A cam knob latches an incubator's glass door by a quarter turn and needs an axle on the pane, round an M5 screw that passes an 8 mm hole in the glass. Measured from the pane's front face, a soft pad 24 mm across fills the first 1.25 mm, the knob's underside runs at 5.25 mm and the outer door's lining is at 33 mm; the knob is 20 mm high with a bore of 10.1 mm at its foot, and on it lie a spring washer, 0.5 mm high when fitted, and a plain washer 15 mm across, which takes 4.9 mm together with the screw's head. The latch presses on the cam 44 mm from the axis with an estimated 0.45 kPa x 0.514 x 0.610 m / 2 = 70 N, and 1,000 are needed a year.

The screw must be tight while the knob still turns, so the axle takes the screw's clamping. Its journal is 20.6 mm long, 0.1 mm more than knob and spring washer together. The plain washer seats on the post's end, the knob feels only the spring, and turning it doesn't work the screw loose.

The journal is 9.9 mm across, which leaves 0.2 mm of play at the knob's foot. The cam's load tilts the knob with 70 x 44 = 3.1 N m. If the post took it all, its section round the 5.2 mm bore, with a modulus of 88 mm³, would see 35 MPa.

At the foot is a flange 24 mm across. It covers the whole pad, so the load on the glass is spread, and its 4 mm thickness sets the knob at its running height.

The post is turned from 304L in one piece, which keeps flange and journal square to each other, and then passivated.

The part in OpenSCAD (millimetres):

```openscad
// Knob post. z = 0 is the flange's face under the knob, 5.25 mm in front of the pane; z points away from the pane.

$fn = 96;

KNOB_H = 20;
POST_D = 10;
POST_FLANGE = 4;
PAD_D = 24;
POST_L = KNOB_H + 0.6;

eps = 0.01;

// Upright rod from z0 to z1, with an optional chamfer on its top edge
module rod(d, z0, z1, chamfer = 0) {
    r = d / 2;
    if (chamfer > 0)
        rotate_extrude()
            polygon([
                [0, z0],
                [r, z0],
                [r, z1 - chamfer],
                [r - chamfer, z1],
                [0, z1]
            ]);
    else
        translate([0, 0, z0])
            cylinder(r = r, h = z1 - z0);
}

difference() {
    union() {
        rod(POST_D - 0.1, -POST_FLANGE / 2, POST_L, chamfer = 0.3);
        rod(PAD_D, -POST_FLANGE, 0);
    }
    rod(2 * 2.6, -POST_FLANGE - eps, POST_L + eps);
}
```
